This part closes a drone's nose housing from behind and presses a camera and two lamps into their seats. Positions are from the housing's rear plane and the lamps' height. The rim is 95 mm wide at the top, 18 mm up, 104 mm near the middle and 84 mm at the bottom, 22 mm down. The lamps' backs are 18 mm ahead at x = ±34; the camera's is 11 mm ahead at x = 0, 3 mm low. Foam pads, 15 mm wide and 2 mm thick with a 10 mm hole, go behind each and work at 1.3 mm. Bosses for 2.2 mm tapping screws are at x = ±17, 12 mm up and 16 mm down. Two lugs, 10 mm wide and 6 mm deep, pass at the top edge at x = ±29. The largest lead plug is 7.9 x 4.5 mm, 9.1 mm across its corners. The units give off 5 W. A push on the nose arrives as 45 N against the canopy, 12.5 mm behind and 15 mm down. The canopy is round there, 117.5 mm in radius, and leans back 14°. Make 20 a year.

Sleeves, slots and a curved stop on one thin plate would need a costly mould; at 20 a year printed PA12 gives them without tools.

The plate is 2 mm thick and follows the housing's outline. Three sleeves reach forward, 15 mm outside with 1.5 mm walls. The lamps' are 18 - 1.3 = 16.7 mm long and the camera's 11 - 1.3 = 9.7 mm, so each pad is squeezed to 1.3 mm and holds its unit without rattle. The 12 mm inside each sleeve runs through the plate and passes the lead with its plug on; the plug's 9.1 mm also passes the pad's 10 mm hole.

Two groups of three slots, 12 x 2 mm, let the warm air out between the sleeves.

A 9 mm round stop stands out behind, its end shaped to the canopy with 0.4 mm of play. The 45 N presses it with 0.7 MPa, so the plate's screws do not have to carry the push. Notches at the top edge clear the two lugs by 0.4 mm at each side.

CAD program (FreeCAD, mm):

```python
"""Camera back.

The origin is the housing's front face at the lamps' height, 36 mm ahead of its rear plane; y points to the rear and z up.
"""

import FreeCAD as App
import Part
from FreeCAD import Vector

TAPPING_CLEAR = 2.4
PRINT_PLAY = 0.4
DOME = [(121.5, 404), (117, 424), (111.5, 444), (104.5, 463), (94, 478), (76, 490), (48, 498.5), (0, 502)]  # radius, height
GASKET_FITTED = 1.3
CAMERA_Y, CAMERA_Z, CAMERA_L, CAMERA_BACK_T, CAMERA_LUG_T = -166, 437, 36, 2, 6
CAMERA_FACE = [(47.5, 18), (52, 1), (42, -22)]  # half outline about the lamps' height
LAMP_X = 34
LAMP_L = 16
LENS_DROP = 3
CAMERA_SIDE = 19
CAMERA_SEATS = [(-LAMP_X, 0, LAMP_L + 2), (0, -LENS_DROP, CAMERA_SIDE + 6), (LAMP_X, 0, LAMP_L + 2)]  # x, z, depth of its back
CAMERA_SLEEVE_D, CAMERA_VENT, CAMERA_VENT_PITCH, CAMERA_VENT_X, CAMERA_PROP_Z = 15, (12, 2), 4, 17, -15
CAMERA_BACK_SCREWS = [(x, z) for x in (-17, 17) for z in (12, -16)]
HOOD_SCREW_X = 29
REAR = Vector(0, 1, 0)


def both_sides(half):
    """The whole outline from its +x half."""
    return half + [(-x, y) for x, y in reversed(half)]


def spline(points, start, end):
    curve = Part.BSplineCurve()
    curve.interpolate(Points=points, InitialTangent=start, FinalTangent=end)
    return curve


def dome(inset=0.0):
    """The canopy's skin, or what lies so far inside it."""
    skin = spline([Vector(r, 0, z) for r, z in DOME], Vector(-0.21, 0, 1), Vector(-1, 0, 0))
    edge = skin.toShape()
    steps = skin.getKnots()  # one at each point
    tangents = [edge.tangentAt(t) for t in steps]
    points = [skin.value(t) + Vector(-d.z, 0, d.x) * inset for t, d in zip(steps, tangents)]
    low = DOME[0][1] - 2
    outline = spline(points, tangents[0], tangents[-1]).toShape()
    rest = Part.makePolygon([points[-1], Vector(0, 0, low), Vector(points[0].x, 0, low), points[0]])
    profile = Part.Face(Part.Wire([outline] + rest.Edges))
    return profile.revolve(Vector(0, 0, 0), Vector(0, 0, 1), 360)


def camera_face(depth, thickness):
    corners = [Vector(x, depth, z) for x, z in both_sides(CAMERA_FACE[::-1])]
    plate = Part.Face(Part.makePolygon(corners + corners[:1])).extrude(REAR * thickness)
    return plate.makeFillet(4, [e for e in plate.Edges if e.BoundBox.YLength > thickness / 2])


def slot(x, length, width):
    """An upright slot through the back."""
    r = width / 2
    h = length / 2 - r
    a, b = Vector(x + r, CAMERA_L, -h), Vector(x + r, CAMERA_L, h)
    c, d = Vector(x - r, CAMERA_L, h), Vector(x - r, CAMERA_L, -h)
    wire = Part.Wire([
        Part.LineSegment(a, b).toShape(),
        Part.Arc(b, Vector(x, CAMERA_L, h + r), c).toShape(),
        Part.LineSegment(c, d).toShape(),
        Part.Arc(d, Vector(x, CAMERA_L, -h - r), a).toShape(),
    ])
    return Part.Face(wire).extrude(REAR * CAMERA_BACK_T)


part = camera_face(CAMERA_L, CAMERA_BACK_T)

# a stop against the canopy takes a push down on the nose
prop = Part.makeCylinder(4.5, 16, Vector(0, CAMERA_L, CAMERA_PROP_Z), REAR)
canopy = dome(-PRINT_PLAY).translated(Vector(0, -CAMERA_Y, -CAMERA_Z))
part = part.fuse(prop.cut(canopy)).removeSplitter()

# air outlets
cuts = [slot(s * CAMERA_VENT_X + k * CAMERA_VENT_PITCH, *CAMERA_VENT) for s in (-1, 1) for k in (-1, 0, 1)]

sleeves = []
for x, z, depth in CAMERA_SEATS:
    length = CAMERA_L - depth - GASKET_FITTED
    front = Vector(x, CAMERA_L - length, z)
    sleeves.append(Part.makeCylinder(CAMERA_SLEEVE_D / 2, length, front, REAR))
    cuts.append(Part.makeCylinder(CAMERA_SLEEVE_D / 2 - 1.5, length + CAMERA_BACK_T, front, REAR))  # passes the lead's plug
part = part.multiFuse(sleeves).removeSplitter()

for x, z in CAMERA_BACK_SCREWS:
    cuts.append(Part.makeCylinder(TAPPING_CLEAR / 2, CAMERA_BACK_T, Vector(x, CAMERA_L, z), REAR))

lug_w, lug_h = 10 + 2 * PRINT_PLAY, CAMERA_LUG_T + PRINT_PLAY
for x in (-HOOD_SCREW_X, HOOD_SCREW_X):
    cuts.append(Part.makeBox(lug_w, 10, lug_h, Vector(x - lug_w / 2, CAMERA_L - 5, CAMERA_FACE[0][1] - lug_h)))

result = part.cut(cuts).removeSplitter()
Part.show(result)
```
